A servo's last gear and its output shaft, which turns the user's horn. Millimetres; heights from the servo's underside.
- Driving pinion: module 0.4, 16 teeth, 20°, shift +0.5, axis 11.4 away, teeth from 30.2 to 34. Ratio 41:16.
- Lower bearing: fixed bronze bush, outside up to 8.03, from 29 to 32; 240 N.
- Upper bearing: ball bearing 6×10×2.5 from 36.2; 190 N.
- Above it, a 5.8×1 O-ring in a fixed 7.6 gland, centred at 39.3, fitted from the top. Water reaches the shaft beyond it.
- Horn: 25-tooth spline, 5.9 across, M3 screw; 4 of spline clear above 41.
- Sensor from below: slit, springy 3 mm shaft, flats 2.0 apart, up to 35.2; no play.
- A 2 mm stop pin at radius 5.9 takes 266 N.
- Above 34 a neighbouring wheel leaves a radius of 3.9.
- 1.57 N·m at stall. 20,000 a year.

Teeth, spline and a blind socket with flats sit on one axis. Cutting them takes several set-ups, and the socket can't be turned. Metal injection moulding forms them together, and 20,000 a year spread the cost of its tool. Stainless 420 hardens for the teeth and needs no plating under the seal.

The wheel has 41 teeth with a shift of −0.5. That thins them to 0.65 mm at the root. With 191 N at one tooth's tip, over 3.2 mm of shared face, they bend at about 700 MPa; moulded 420, hardened, yields at about 1200 MPa. The corners at the root have a radius of 0.15 mm, which raises the 700 MPa about 1.4 times, to 980 MPa. The mould would copy sharp corners into a hard steel that hardly stretches, and the peak there would pass its yield. The radius ends 0.2 mm below the lowest point that the pinion touches.

Only the two bearing seats are ground: the journal to 6.006 mm, a press in the ball bearing, and the pocket to 8.07 mm, which runs on the bush. A 6.6 mm shoulder locates the ball bearing.

The O-ring must pass the spline. The flutes run out on a 20° cone, 0.75 mm long and 0.27 mm deep, so the ring meets a slope and no ledge.

The socket's flats are 1.96 mm apart, so the sensor's slit shaft springs in without play. The stop pin is pressed into a hole that is honed to 1.997 ± 0.002 mm after hardening. An m6 pin measures 2.002 to 2.008 mm, so the press is 0.003 to 0.013 mm. In a 1.98 mm hole it would be up to 0.028 mm, which stresses the hole's edge to 1400 MPa or more, past yield, and can crack the wheel; 0.013 mm gives less than half of that stress.

The model, in build123d:

```python
"""Output gear."""

from collections import namedtuple
from math import acos, cos, pi, radians, sin, tan
from build123d import *

DRAFT = 0.6
Gear = namedtuple("Gear", "module teeth shift bottom top")
OUTPUT_WHEEL = Gear(0.4, 41, -0.5, 29.2, 33.4)
PRESSURE_ANGLE, BACKLASH = 20, 0.015  # backlash comes off each tooth
ROOT_FILLET = 0.15  # the mould would copy sharp corners into the hard steel
LEAD_IN = 0.15
Bearing = namedtuple("Bearing", "bore outside width z")
UPPER_BEARING = Bearing(6, 10, 2.5, 36.2)  # MR106
JOURNAL_PRESS = 0.006
OUTPUT_BUSH = Bearing(6, 8, 3, 29)  # takes 240 N at stall, 12 MPa
OUTPUT_BUSH_OVERSIZE = 0.03  # a sintered bush is sold oversize outside (r6), and no housing closes this one
POCKET_PLAY = 0.04
OUTPUT_BUSH_D = OUTPUT_BUSH.outside + OUTPUT_BUSH_OVERSIZE
POCKET_D = round(OUTPUT_BUSH_D + POCKET_PLAY, 2)
POCKET_TOP = OUTPUT_BUSH.z + OUTPUT_BUSH.width
SHAFT_SHOULDER_D, SHAFT_FILLET = 6.6, 0.3
SPLINE_TEETH, SPLINE_D, SPLINE_ROOT_D, SPLINE_LAND = 25, 5.9, 5.2, 0.12  # 25T servo horn spline
SPLINE_TOP, SPLINE_CHAMFER = 45.2, 0.3
HORN_THREAD, HORN_PITCH, HORN_THREAD_L, HORN_DRILL_L, HORN_SINK_D = 3, 0.5, 5.5, 7, 3.5  # M3 horn screw
SOCKET_D, SOCKET_FLATS, SOCKET_TOP = 3.1, 1.96, 35.5  # the potentiometer's slit shaft springs in without play
SEAL_LAND_TOP, SEAL_RAMP_L = 39.75, 0.75  # the spline's flutes run out on a cone that leads the O-ring onto its land
SEAL_RAMP_ANGLE, SEAL_RAMP_R = 20, 0.5  # the cone's slope and its rounded edge follow ISO 3601-2
JOURNAL_D = UPPER_BEARING.bore + JOURNAL_PRESS
SPLINE_BOTTOM = SEAL_LAND_TOP + (JOURNAL_D - SPLINE_D) / 2 / tan(radians(SEAL_RAMP_ANGLE))
STOP_R = 5.9
STOP_HOLE = 1.997  # honed after hardening, for a light press on the 2 m6 pin
DRILL_POINT = tan(radians(90 - 118 / 2))


def level(z):
    return Plane.XY.offset(z)


def peg(d, z0, z1, at=(0, 0), draft=DRAFT):
    """A round boss or core pin that has its diameter at z0 and narrows toward z1."""
    plane = Plane((*at, z0), z_dir=(0, 0, 1 if z1 > z0 else -1), x_dir=(1, 0, 0))
    if not draft:
        return Solid.make_cylinder(d / 2, abs(z1 - z0), plane)
    return Solid.make_cone(d / 2, d / 2 - abs(z1 - z0) * tan(radians(draft)), abs(z1 - z0), plane)


def turned(profile):
    """A solid of revolution about z, from (radius, z) corners."""
    with BuildPart(mode=Mode.PRIVATE) as body:
        with BuildSketch(Plane.XZ):
            Polygon(*profile, align=None)
        revolve(axis=Axis.Z)
    return body.part


def tip_d(gear):
    return round(gear.module * (gear.teeth + 2 + 2 * gear.shift), 2)


def tooth_gaps(gear):
    """The involute gaps between a gear's teeth."""
    pitch_r, angle = gear.module * gear.teeth / 2, radians(PRESSURE_ANGLE)
    base_r, root_r = pitch_r * cos(angle), pitch_r + gear.module * (gear.shift - 1.25)
    thickness = gear.module * (pi / 2 + 2 * gear.shift * tan(angle)) - BACKLASH

    def flank_point(r, side):
        pressure = acos(min(base_r / r, 1))
        half_gap = pi / gear.teeth - thickness / (2 * pitch_r) - tan(angle) + angle + tan(pressure) - pressure
        return r * cos(half_gap), side * r * sin(half_gap)

    start_r, end_r = max(base_r, root_r), tip_d(gear) / 2 + 0.02
    radii = [start_r + (end_r - start_r) * (k / 4) ** 1.5 for k in range(5)]
    with BuildSketch(mode=Mode.PRIVATE) as gap:
        with BuildLine():
            for side in (-1, 1):
                Spline([flank_point(r, side) for r in radii])
                if root_r < base_r:
                    Line(flank_point(root_r, side), flank_point(base_r, side))
            ThreePointArc(flank_point(root_r, -1), (root_r, 0), flank_point(root_r, 1))
            Polyline(flank_point(end_r, -1), (end_r + 0.1, 0), flank_point(end_r, 1))
        make_face()
        fillet(gap.vertices().sort_by(Axis.X)[:2], ROOT_FILLET)
    with BuildPart(mode=Mode.PRIVATE) as gaps:
        with BuildSketch(level(gear.bottom)):
            with PolarLocations(0, gear.teeth, start_angle=180 / gear.teeth):
                add(gap.sketch)
        extrude(amount=gear.top - gear.bottom)
    return gaps.part


def circle_at(shape, r, z):
    return [edge for edge in shape.edges().filter_by(GeomType.CIRCLE) if abs(edge.radius - r) + abs(edge.arc_center.Z - z) < 1e-6]


def spline_outline():
    """The corners of the V-shaped serration."""
    pitch, land = 2 * pi / SPLINE_TEETH, SPLINE_LAND / SPLINE_D
    tooth = [(SPLINE_D, -land), (SPLINE_D, land), (SPLINE_ROOT_D, (pitch - land) / 2), (SPLINE_ROOT_D, (pitch + land) / 2)]
    return [(d / 2 * cos(k * pitch + turn), d / 2 * sin(k * pitch + turn)) for k in range(SPLINE_TEETH) for d, turn in tooth]


def spline_flutes():
    """The room between the spline's teeth, down to the O-ring's lead-in cone."""
    with BuildPart(mode=Mode.PRIVATE) as flutes:
        with BuildSketch(level(SPLINE_BOTTOM)):
            Circle(SHAFT_SHOULDER_D / 2)
            Polygon(*spline_outline(), align=None, mode=Mode.SUBTRACT)
        extrude(amount=SPLINE_TOP - SPLINE_BOTTOM)
        add(peg(JOURNAL_D, SEAL_LAND_TOP, SEAL_LAND_TOP + SEAL_RAMP_L, draft=SEAL_RAMP_ANGLE), mode=Mode.SUBTRACT)
    return flutes.part


wheel, top, tip, spline = OUTPUT_WHEEL, SPLINE_TOP, tip_d(OUTPUT_WHEEL) / 2, SPLINE_D / 2
shoulder, seat, pocket = SHAFT_SHOULDER_D / 2, JOURNAL_D / 2, POCKET_D / 2
core = (HORN_THREAD - HORN_PITCH) / 2
with BuildPart() as gear:
    add(turned([
        (pocket + LEAD_IN, wheel.bottom), (tip, wheel.bottom), (tip, wheel.top), (shoulder, wheel.top), (shoulder, UPPER_BEARING.z),
        (seat, UPPER_BEARING.z), (seat, SEAL_LAND_TOP), (spline, SPLINE_BOTTOM), (spline, top - SPLINE_CHAMFER), (spline - SPLINE_CHAMFER, top),
        (HORN_SINK_D / 2, top), (HORN_THREAD / 2, top - (HORN_SINK_D - HORN_THREAD) / 2), (HORN_THREAD / 2, top - HORN_THREAD_L),
        (core, top - HORN_THREAD_L), (core, top - HORN_DRILL_L), (0, top - HORN_DRILL_L - core * DRILL_POINT),
        (0, POCKET_TOP), (pocket, POCKET_TOP), (pocket, wheel.bottom + LEAD_IN)]))
    fillet(circle_at(gear, shoulder, wheel.top), SHAFT_FILLET)
    fillet(circle_at(gear, seat, SEAL_LAND_TOP), SEAL_RAMP_R)
    add(tooth_gaps(wheel), mode=Mode.SUBTRACT)
    add(spline_flutes(), mode=Mode.SUBTRACT)
    with BuildSketch(level(POCKET_TOP)):
        Circle(SOCKET_D / 2)
        Rectangle(SOCKET_D + 1, SOCKET_FLATS, mode=Mode.INTERSECT)
    extrude(amount=SOCKET_TOP - POCKET_TOP, mode=Mode.SUBTRACT)
    with Locations((STOP_R, 0, wheel.top)):
        Hole(STOP_HOLE / 2)

result = gear.part
```
